This hub joins a rail vehicle's tyre to its driven axle and must also keep the wheel on its rail, by the rail's inner side. Measured inward from the wheel's outer face, the moulded tyre sits on 106 mm diameter for the first 3 mm and on 110 mm from there to 40 mm, and runs at 125 mm; the axle's boss, 65.9 mm across with six M6 threads on a 52 mm circle, begins at 16 mm, and a fixed bearing housing 73.9 mm across begins at 32 mm. The wheel carries 4.5 kN and at most 99 N m, a beam passes 71 mm above its axis, and 1,200 are needed a year.

All the interfaces are round and share one axis, so the hub is turned from S235, then drilled and counterbored. The outer face is powder-coated and the rim stays bare for the tyre.

A flange behind the tread guides the wheel. It is 140 mm across, so it reaches 7.5 mm below the tread and still passes 1 mm under the beam. It is 6 mm thick, with a chamfered edge towards the rail.

The web is 16 mm thick. A pilot of 66 mm, 4 mm deep, centres it on the axle's boss. Behind that the hub is hollow to 80 mm, so the bearing housing reaches 14 mm inside it with 3 mm all round. That brings the bearing close to the load.

The six screws share 99 N m / 26 mm = 3.8 kN, about 630 N each, which their clamping friction carries. Their heads sit in counterbores 7 mm deep, 1 mm below the face.

The part in build123d (millimetres):

```python
"""Aisle hub."""

from functools import cache
from math import cos, radians, sin
from build123d import *

EDGE = 0.5  # lead-in chamfer of turned pieces
CLEAR = {3: 3.4, 4: 4.5, 5: 5.5, 6: 6.6, 8: 9, 10: 11, 12: 13.5}
COUNTERBORE, SCREW_SUNK = 11, 7  # for ISO 4762 M6
AISLE_D, AISLE_W, AISLE_HUB_D, AISLE_FLANGE_D, AISLE_FLANGE_W = 125, 40, 106, 140, 6
AISLE_PCD, AISLE_SCREWS = 52, 6
TYRE_T = 7.5
TYRE_LIP = 3
WEB, PILOT_DEEP = 16, 4
AISLE_BOSS = 66
AISLE_RECESS = 80
Z = Vector(0, 0, 1)


def polar(r, angle, about=(0, 0)):
    return about[0] + r * cos(radians(angle)), about[1] + r * sin(radians(angle))


def bolt_circle(pcd, count=4, start=45, about=(0, 0)):
    return [polar(pcd / 2, start + k * 360 / count, about) for k in range(count)]


def frame(origin, z, x=None):
    return Plane(origin=origin, x_dir=x, z_dir=z).location


def section_of(points):
    """A half section (r, z), ready to be revolved about Z."""
    with BuildSketch(mode=Mode.PRIVATE) as sketch:
        Polygon(*points, align=None)
    return Plane.XZ * sketch.sketch_local


def hub_section(d, width, hub_d, inside, flange=()):
    """The rim that a tyre is moulded on, round a bore given as (r, z) from the back to the face."""
    seat = d / 2 - TYRE_T
    return section_of([(hub_d / 2, 0), (hub_d / 2, TYRE_LIP), (seat, TYRE_LIP), (seat, width), *flange, *inside])


def recess(back, recess_d, boss_d):
    """A hub's hollow back, with the pilot for the axle's boss."""
    return [(recess_d / 2 + EDGE, back), (recess_d / 2, back - EDGE), (recess_d / 2, WEB + PILOT_DEEP), (boss_d / 2 + EDGE, WEB + PILOT_DEEP),
            (boss_d / 2, WEB + PILOT_DEEP - EDGE), (boss_d / 2, WEB), (0, WEB), (0, 0)]


@cache
def make_aisle_hub():
    r, back = AISLE_FLANGE_D / 2, AISLE_W + AISLE_FLANGE_W
    flange = [(r - 2, AISLE_W), (r, AISLE_W + 2), (r, back - 1), (r - 1, back)]
    with BuildPart() as part:
        revolve(hub_section(AISLE_D, AISLE_W, AISLE_HUB_D, recess(back, AISLE_RECESS, AISLE_BOSS), flange), Axis.Z)
        with Locations(*(frame(p, -Z) for p in bolt_circle(AISLE_PCD, AISLE_SCREWS, 0))):
            CounterBoreHole(CLEAR[6] / 2, COUNTERBORE / 2, SCREW_SUNK, WEB)
    return part.part


result = make_aisle_hub()
```
